In a spring-applied brake, a threaded ring sets the torque by pressing on four springs. A small piece between each spring and the ring must pass on the force, and must make the ring click and stay where it is set.

The pieces slide in 5.6 mm holes, on a 19 mm radius. At the working setting the spring's end, 5.3 mm outside diameter, lies 8.2 mm from the ring's flat face. That face has eight conical dimples, 120° and 3.2 mm across, on the same radius. Each spring presses with 39 N. The ring is turned with a hook spanner, only when the brake is set. The brake stands in a dusty place. 2,000 a year.

It is a plain pin, 5.45 mm across, with 0.15 mm of play in its hole. The flat end covers the spring. The other end is a 120° cone, the same angle as the dimples, so it beds on a surface and not on an edge.

I blunt the tip to 1 mm, which leaves no point to wear. The cone then sinks 0.64 mm into a dimple, and the length becomes 8.2 + 0.64 = 8.84 mm.

To leave its dimple, each pin must climb a 30° slope against 39 N. That takes 39 x tan 30° = 22.5 N, and four of them on a 19 mm radius hold the ring with 1.7 N m before friction. Vibration will not turn that, but a spanner will.

With 2,000 a year and no hard duty, I turn it from free-cutting bar, cone first, and part it off. Zinc plating keeps it from rusting in its hole.

The part in build123d (millimetres):

```python
"""Tappet."""

import math
from build123d import *

BRAKE_L = 36.3
COUNTER_T = 3
LINING = (42, 60, 1.5)
WEB_THICK = 3
ARMATURE_T = 4.5
ARMATURE_H = COUNTER_T + 2 * LINING[2] + WEB_THICK
BRAKE_SPRING, SPRING_HOLE = (5.3, 0.9, 15), 5.6  # outside, wire, fitted length
RING_GAP = 0.4
TAPPET_H = ARMATURE_H + ARMATURE_T + BRAKE_SPRING[2]
DETENT_D = 3.2
DETENT_ANGLE = 120
TAPPET_TIP = 1
DETENT_SLOPE = 1 / math.tan(math.radians(DETENT_ANGLE / 2))
DETENT_DROP = DETENT_SLOPE * (DETENT_D - TAPPET_TIP) / 2
TAPPET_D, TAPPET_L = SPRING_HOLE - 0.15, BRAKE_L + RING_GAP - TAPPET_H + DETENT_DROP
TAPPET_CONE = DETENT_SLOPE * (TAPPET_D - TAPPET_TIP) / 2

with BuildPart() as tappet:
    with BuildSketch(Plane.XZ):
        Polygon((0, 0), (TAPPET_D / 2, 0), (TAPPET_D / 2, TAPPET_L - TAPPET_CONE), (TAPPET_TIP / 2, TAPPET_L), (0, TAPPET_L), align=None)
    revolve()

result = tappet.part
```
